An open-frame mains converter sits inside the base of a gel electrophoresis unit, above an earthed steel floor. We need an insulating layer on that floor, so that a loose strand or a long solder tail under the converter cannot reach the steel.

Take the converter's centre as datum. Its board is 50.8 mm in x and 76.2 mm in y, and its underside is 8.8 mm above the floor. Four round standoffs, 4.2 mm across, rise from the floor at x ±22.2, y ±34.9 mm. The next openings in the floor begin 45 mm from the centre toward +y; keep them clear.

The converter takes up to 240 V, a peak of 240 × 1.414 = 339 V. The layer carries no weight, but it must not feed a fire or lift from the floor. The room is at 4 to 40 °C and the inside is warmer. Quantity: 1,500 a year.

This is a flat barrier between mains and earthed steel, so a sheet of flame-retardant polycarbonate is enough. It is die cut, since the part is only an outline and four holes, and it is bonded to the floor.

At 0.25 mm thick it sees 339 V / 0.25 mm = 1.4 kV/mm at the mains peak, far below what solid polycarbonate withstands. It takes little of the 8.8 mm of air under the board.

The film measures 58.8 × 84.2 mm, 4 mm more than the converter on every side, so a strand that hangs from the board's edge still lands on film. Its ends lie 42.1 mm from the centre and stay off the neighbouring floor openings at 45 mm.

The holes are 4.6 mm across. That leaves 0.2 mm round each standoff: enough to drop the film over all four, with little steel laid bare. The corners have a 3 mm radius, because a sharp corner is the first to peel.

The part in build123d (millimetres):

```python
"""Insulating film."""

from build123d import *

def grid(xs, ys):
    return [(x, y) for x in xs for y in ys]


def both(value, about=0):
    return about - value, about + value


STANDOFF_D = 4.2
CONVERTER_L = 76.2
CONVERTER_W = 50.8
CONVERTER_SCREWS = grid(both(22.2), both(34.9))
FILM_T = 0.25
length = CONVERTER_W + 8
width = CONVERTER_L + 8
thickness = FILM_T
radius = 3
holes = CONVERTER_SCREWS
hole_d = STANDOFF_D + 0.4

with BuildPart() as part:
    with BuildSketch():
        RectangleRounded(length, width, radius)
        if holes:
            with Locations(holes):
                Circle(hole_d / 2, mode=Mode.SUBTRACT)
    extrude(amount=thickness)

result = part.part
```
